An outboard's leg steers inside a split collar; this is the collar's removable aft half. The datum is the leg's axis at the collar's mid-height. The collar is 53 mm high and holds plastic half-liners of 46.4 mm outside diameter, each kept from turning by a 6.7 mm peg that stands out 2.2 mm, 8 mm from the collar's upper or lower end. Four M6 x 30 bolts, at 29.5 mm to each side and 18.5 mm up and down, go into threads in the fixed half. At full thrust the leg pushes this half away with 1.7 kN, most of it near the top. It lives in salt spray. Build rate: 5,000 a year.

The thrust tries to pull the cap off its bolts, so it must be stiff between them. I die cast it in A380 in a plain two-part die, with everything facing the split, and no machining.

The half ring has a 4.3 mm wall around the 46.4 mm bore. A 5 mm flange, 70 mm wide, joins it to the four bolts. Each bolt stands in a boss 19 mm tall, which ties into the ring and leaves 11 mm of a 30 mm bolt for the thread.

The bolt holes are cast with draft, 7.2 mm at the joint and about 6.5 mm under the heads, so they need no drill. Two 7 mm pockets in the bore take the liners' pegs. The casting is tumbled and painted.

The model, in FreeCAD:

```python
"""Swivel cap. The origin is on the leg's axis, 10.5 mm above the collar's mid-height; z is up, and y points aft from the split."""

from math import radians, tan
import FreeCAD as App
import Part
from FreeCAD import Vector

COLLAR_Z = -10.5
COLLAR_H = 53
COLLAR_R = 27.5
LINER_R = 23.2
LINER_PEG = 8
PEG_D = 7
COLLAR_TOP = COLLAR_Z + COLLAR_H / 2
COLLAR_FOOT = COLLAR_Z - COLLAR_H / 2
COLLAR_BOLTS, COLLAR_BOSS_H, CAP_GATE = [(x, COLLAR_Z + z) for x in (-29.5, 29.5) for z in (-18.5, 18.5)], 19, 36.3
Y = Vector(0, 1, 0)


def post(d, length, at, draft):
    """A cone along y that narrows by draft."""
    top_r = d / 2 - length * tan(radians(draft))
    return Part.makeCone(d / 2, top_r, length, Vector(*at), Y)


PEG_HEIGHTS = (COLLAR_TOP - LINER_PEG, COLLAR_FOOT + LINER_PEG)

half_profile = Part.Face(Part.makePolygon([
    Vector(0, 0, COLLAR_FOOT),
    Vector(LINER_R - 0.5, 0, COLLAR_FOOT),
    Vector(COLLAR_R, 0, COLLAR_FOOT + 0.2),
    Vector(COLLAR_R, 0, COLLAR_TOP - 0.2),
    Vector(LINER_R - 0.5, 0, COLLAR_TOP),
    Vector(0, 0, COLLAR_TOP),
    Vector(0, 0, COLLAR_FOOT),
]))
half_collar = half_profile.revolve(Vector(0, 0, 0), Vector(0, 0, 1), 180)
rims = [
    e for e in half_collar.Edges
    if isinstance(e.Curve, Part.Circle) and abs(e.Curve.Radius - COLLAR_R) < 1e-4
]
half_collar = half_collar.makeFillet(1, rims)

flange_x, flange_z = 70 / 2, (COLLAR_H - 4) / 2
inset = 5 * tan(radians(2))
flange = Part.makeWedge(
    -flange_x, 0, COLLAR_Z - flange_z, COLLAR_Z - flange_z + inset, -flange_x + inset,
    flange_x, 5, COLLAR_Z + flange_z, COLLAR_Z + flange_z - inset, flange_x - inset,
)
flange = flange.makeFillet(6, [e for e in flange.Edges if e.BoundBox.YLength > 1])

part = half_collar.fuse(flange)
for x, z in COLLAR_BOLTS:
    part = part.fuse(post(13.4, COLLAR_BOSS_H, (x, 0, z), 1.5))
    part = part.cut(post(7.2, COLLAR_BOSS_H, (x, 0, z), 1))

# pad for the gate
pad = Part.makeBox(CAP_GATE - 33, 2.5, 6, Vector(33, 0, COLLAR_Z - 3))
part = part.fuse(pad)

liner = Part.makeCylinder(LINER_R, COLLAR_H + 2, Vector(0, 0, COLLAR_FOOT - 1))
part = part.cut(liner)
for z in PEG_HEIGHTS:
    part = part.cut(post(PEG_D, 3.5, (0, LINER_R - 1, z), 0.6))

result = part.removeSplitter()
Part.show(result)
```
